Five robot arms a year need a link between shoulder and elbow, 305 mm apart; x runs from shoulder to elbow, and the forearm hangs 64 mm off the link's middle plane, loading the elbow with 52 N. The shoulder flange has a 28 mm pilot and eight M4 threads on a 40 mm circle; the elbow's bearing cup has a 54 mm spigot and four M4 threads on a 64 mm circle. At x = 130 a 42 mm gearbox passes through and slides 3.5 mm either way for its belt, on a mount with four M4 screws 32 x 53 apart; a printed cover, 74 mm wide from x = 60 to 343, takes six M3 screws at x = 88, 180 and 250, y = ±30.5. It also carries an 8 mm parking dowel at (52, −21), a 3 mm switch striker at (−19.4, −22.3) and, on the forearm's side, a switch at (258, −19); motor and switch leads with plugs of 12 x 6 mm must pass.

The offset forearm twists the link with 52 N × 64 mm = 3.3 N m, and twist sets the thickness. Without its openings, a 12 mm plate 74 mm wide turns by about 0.001 rad over its length, some 0.4 mm at a point 370 mm along the forearm. A 6 mm plate would turn eight times as far, about 3 mm.

I mill it from 6061 on both sides. The plate is 74 mm wide under the cover, whose outline it shares, and narrows to an eye of 33 mm radius at the shoulder.

A 3 mm recess takes the shoulder's pilot, and a 54 mm bore takes the elbow's spigot, so both axes are set by one piece. The gearbox passes through a slot 49 x 43 mm, long enough to tighten the belt. The strips beside it are 15.5 mm wide. Shoulder screws are sunk flush. Two 14 mm holes with chamfered edges let the leads through.

The part in CadQuery (millimetres):

```python
"""Upper arm. x and y count from the shoulder's axis, z from the forearm's middle plane.

The face at z = 58 is toward the forearm and seats on shoulder flange and bearing cup; motor mount and cover stand on the face at z = 70.
"""

import math
import cadquery as cq

CLEAR, SUNK_HEAD = 4.5, 8.96  # for M4 screws
LEAD_IN = 0.5  # chamfer on seats, spigots and shaft ends
GRIP = 0.03
PILOT_H = 3  # depth of a locating recess


def polar(r, angle, x=0, y=0):
    return x + r * math.cos(math.radians(angle)), y + r * math.sin(math.radians(angle))


BELT_PITCH = 5
SWITCH_T = 6.4
SWITCH_HOLES = 9.5
SWITCH_TIP = (9.4, 11.5)
LEVER_PUSH = 3  # how far a striker presses the lever at the end of its joint's range, of a full swing of 3.8
SWITCH_SCREW_D, SWITCH_SCREW_L = 2, 10

UPPER_L = 305
UPPER_ANGLE, FORE_ANGLE = 46, 6  # above level; the tool is level
J3_RANGE = (-127, 14)
J2_SHAFT_D = 14
J3_GEAR_D = 42
MOUNT_SLOTS = 53
MOUNT_SCREW_PITCH = 32
J2_PILOT_D = 28
STRIKER_D, J2_STRIKER_R, J2_STRIKER_ANGLE = 3, 29.5, -85
REST_PIN, REST_PIN_AT = (8, 40), (52, -21)  # a dowel in the upper arm, which comes down on the rest before the switch's lever bottoms
UPPER_Z, UPPER_W, UPPER_EYE, UPPER_END, UPPER_CORNER = (58, 70), 74, 33, UPPER_L + 38, 30
UPPER_T = UPPER_Z[1] - UPPER_Z[0]
COVER_START = 60
COVER_CORNER = 10
COVER_XS = (88, 180, 250)
LEAD_HOLES, LEAD_HOLE_D = [(88, 8), (222, 0)], 14  # a motor's plug passes
J3_TEETH = (30, 30, 100)  # two like pulleys and their belt
J3_MOTOR_X = UPPER_L - (J3_TEETH[2] - J3_TEETH[0]) * BELT_PITCH / 2
CUP_SPIGOT = 54
J3_STRIKER = (35, 22)
J2_STRIKER = polar(J2_STRIKER_R, J2_STRIKER_ANGLE - UPPER_ANGLE)

# outline
base = cq.Workplane("XY", origin=(0, 0, UPPER_Z[0]))
cover = (
    base.moveTo((COVER_START + UPPER_END) / 2, 0)
    .rect(UPPER_END - COVER_START, UPPER_W)
    .extrude(UPPER_T)
    .edges("|Z and <X").fillet(COVER_CORNER)
    .edges("|Z and >X").fillet(UPPER_CORNER)
)
neck_l = COVER_START + COVER_CORNER
neck = base.moveTo(neck_l / 2, 0).rect(neck_l, 2 * UPPER_EYE - 8).extrude(UPPER_T)
arm = (
    base.circle(UPPER_EYE).extrude(UPPER_T)
    .union(neck)
    .union(cover)
    .edges("|Z")
    .filter(lambda e: abs(abs(e.Center().y) - UPPER_EYE + 4) < 0.01)
    .fillet(8)
)

# lead holes, chamfered at both ends
arm = (
    arm.faces(">Z").workplane(origin=(0, 0, 0))
    .pushPoints(LEAD_HOLES).hole(LEAD_HOLE_D)
    .faces("|Z").edges("%CIRCLE")
    .filter(lambda e: abs(e.radius() - LEAD_HOLE_D / 2) < 0.01)
    .chamfer(1)
)

# seats for shoulder flange and bearing cup
arm = (
    arm.faces("<Z").workplane(origin=(0, 0, 0)).hole(J2_PILOT_D, PILOT_H)
    .faces(">Z").workplane(origin=(UPPER_L, 0, 0)).hole(CUP_SPIGOT)
    .faces("<Z").edges("%CIRCLE")
    .filter(lambda e: min(abs(e.radius() - d / 2) for d in (J2_PILOT_D, CUP_SPIGOT)) < 0.01)
    .chamfer(LEAD_IN)
)

# shaft, striker, rest pin, shoulder screws and cover screws
arm = (
    arm.faces(">Z").workplane(origin=(0, 0, 0))
    .hole(J2_SHAFT_D)
    .pushPoints([J2_STRIKER]).hole(STRIKER_D - GRIP)
    .pushPoints([REST_PIN_AT]).hole(REST_PIN[0] - GRIP)
    .polarArray(20, 22.5, 360, 8).cskHole(CLEAR, SUNK_HEAD, 90)
    .pushPoints([(x, j * 30.5) for x in COVER_XS for j in (-1, 1)]).hole(3)
)

# bearing cup screws
arm = arm.faces(">Z").workplane(origin=(UPPER_L, 0, 0)).polarArray(32, 45, 360, 4).hole(CLEAR)

# J3 motor: its slot and the mount's screws
motor_slot = base.moveTo(J3_MOTOR_X, 0).slot2D(J3_GEAR_D + 7, J3_GEAR_D + 1).extrude(UPPER_T)
arm = (
    arm.cut(motor_slot)
    .faces(">Z").workplane(origin=(J3_MOTOR_X, 0, 0))
    .rarray(MOUNT_SCREW_PITCH, MOUNT_SLOTS, 2, 2).hole(4)
)

# J3 switch, which lies along a radius on the face toward the forearm
switch_angle = UPPER_ANGLE + FORE_ANGLE - J3_RANGE[0] - math.degrees(math.atan2(J3_STRIKER[1], J3_STRIKER[0])) + 180
switch_x = -math.hypot(*J3_STRIKER) - SWITCH_TIP[0] + 1
switch_y = -SWITCH_TIP[1] - STRIKER_D / 2 + LEVER_PUSH
switch_plane = cq.Plane(
    origin=(UPPER_L, 0, UPPER_Z[0]),
    xDir=(*polar(1, -switch_angle), 0),
    normal=(0, 0, -1),
)
switch_holes = (
    cq.Workplane(switch_plane)
    .pushPoints([(switch_x + i * SWITCH_HOLES / 2, switch_y) for i in (-1, 1)])
    .circle(SWITCH_SCREW_D / 2)
    .extrude(-(SWITCH_SCREW_L + 1 - SWITCH_T))  # ends past the screws' tips
)

result = arm.cut(switch_holes)
```
